An upright thruster sits in a plastic duct above the ROV's upper deck. This ring joins duct and deck. Heights are from the deck's top face, on the axis of its 201 mm opening.

- Deck: 6 mm aluminium, with six 4.5 mm holes evenly spaced on a 211 mm circle; M4 x 16 screws come up from below.
- Duct: PVC pipe, 219.1 mm outside, 202.7 mm bore. Its shoulder is 44 mm up, and a spigot of 210.8 mm diameter reaches 15 mm further down.

The thruster pushes or pulls with up to 184 N and twists with 3.6 N m. The water must pass without a step between ring and duct. The joint to the duct is permanent; the deck joint is undone for service. Sea water, two rings a year.

Since the duct is PVC and the joint is permanent, I make the ring from the same 8 inch pipe and cement it. The pipe already has the right outside and bore, so the flow sees no step, and only the ends and a socket need turning.

The ring is 44 mm high. Its socket is 211 mm across and 15 mm deep, which leaves 0.1 mm all round the spigot for cement, and a 0.5 mm lead-in starts it. About 9,000 mm² of cement carry 184 N, some 0.02 MPa.

The M4 threads are tapped straight into the lower face. A 16 mm screw through the deck engages 10 mm, and 184 N shared by six is 31 N each. The wall is 8.2 mm, so only about 2 mm of plastic remain on each side of a thread. The screws must be tightened gently.

The part in build123d (millimetres):

```python
"""Duct collar. The deck's top face lies at z = 448, and z runs up the duct's axis."""

from math import cos, radians, sin
from build123d import *

PLATE_T = 6
UPPER_Z = 442
UPPER_TOP = UPPER_Z + PLATE_T
DUCT_R = 109.55
DUCT_BORE_R = 101.35
DUCT_Z = 492
DUCT_LAP = 15
DUCT_LAP_R = 105.5
COLLAR_OUT = [(DUCT_R, UPPER_TOP), (DUCT_R, DUCT_Z)]
COLLAR_IN = [(DUCT_BORE_R, UPPER_TOP), (DUCT_BORE_R, DUCT_Z - DUCT_LAP), (DUCT_LAP_R, DUCT_Z - DUCT_LAP),
             (DUCT_LAP_R, DUCT_Z - 0.5), (DUCT_LAP_R + 0.5, DUCT_Z)]
COARSE = {3: 0.5, 4: 0.7, 5: 0.8, 6: 1, 8: 1.25, 10: 1.5}
Z = Vector(0, 0, 1)


def pose(at, z=Z, x=None):
    return Location(Plane(Vector(at), x_dir=x, z_dir=z))


def radial(angle):
    return Vector(cos(radians(angle)), sin(radians(angle)), 0)


def circle(r, count, start=0, z=0):
    return [radial(start + 360 * k / count) * r + Z * z for k in range(count)]


def hole(at, along, d, depth, **more):
    return {"at": tuple(Vector(at)), "along": tuple(along), "d": d, "depth": depth, **more}


def tapped(at, along, m, engaged):
    """A blind thread for a screw that goes so far in."""
    pitch = COARSE[m]
    return hole(at, along, m - pitch, engaged + 4.5 * pitch, tap=m, tap_depth=engaged + 2 * pitch, pitch=pitch)


COLLAR_BOLTS = circle(DUCT_LAP_R, 6, 0, UPPER_TOP)
COLLAR_HOLES = [tapped(p, Z, 4, 10) for p in COLLAR_BOLTS]


def outline(points):
    """A face from its corners; a third number makes the side that ends there an arc of that radius, positive if it turns left."""
    with BuildSketch() as sketch:
        with BuildLine():
            for a, b in zip(points, points[1:] + points[:1]):
                if len(b) > 2:
                    RadiusArc(a[:2], b[:2], -b[2])
                else:
                    Line(a[:2], b)
        make_face()
    face = sketch.sketch.face()
    return face if face.normal_at().Z > 0 else -face


def half_section(outside, inside=None):
    """Half the section of a round piece about z, from its outer and inner profile."""
    inside = list(inside or [(0, outside[0][1]), (0, outside[-1][1])])
    if inside[0][1] > outside[0][1]:
        inside.insert(0, (0, outside[0][1]))
    if inside[-1][1] < outside[-1][1]:
        inside.append((0, outside[-1][1]))
    return Plane.XZ * outline(list(outside) + inside[::-1])


def groove(root, z, width):
    """Cuts a ring groove in the part that is being built."""
    revolve(half_section([(root + 5, z), (root + 5, z + width)], [(root, z), (root, z + width)]), Axis.Z, mode=Mode.SUBTRACT)


def drill(holes):
    """Cuts these holes in the part that is being built; threads are drawn at their major diameter."""
    tools = []
    for h in holes:
        r, mouth, deep = h["d"] / 2, h.get("tap", h["d"]) / 2, h["depth"]
        if h.get("through"):
            sink = h.get("countersink", 0) / 2
            side = ([(sink + 1, -1), (r, sink - r)] if sink else [(mouth, -0.01 if h["along"][2] else -1)]) + [(mouth, deep + (0.01 if h["along"][2] else 1))]
        elif "tap" in h:
            side = [(mouth, -1), (mouth, h["tap_depth"]), (r, h["tap_depth"]), (r, deep)]
        else:
            side = [(r, -1), (r, deep)]
        point = 0.6 * r if {"tap", "ream"} & set(h) and not h.get("through") else 0
        section = Plane.XZ * outline([(0, side[0][1]), *side, (0, side[-1][1] + point)])
        tools.append(pose(h["at"], h["along"]) * Solid.revolve(section, 360, Axis.Z))
    if tools:
        add(tools, mode=Mode.SUBTRACT)


outside = COLLAR_OUT
inside = COLLAR_IN
grooves = ()
holes = COLLAR_HOLES
recesses = ()

with BuildPart() as part:
    revolve(half_section(outside, inside), Axis.Z)
    for g in grooves:
        groove(*g)
    for root, z, width in recesses:
        revolve(half_section([(root, z), (root, z + width)]), Axis.Z, mode=Mode.SUBTRACT)
    drill(holes)

result = part.part
```
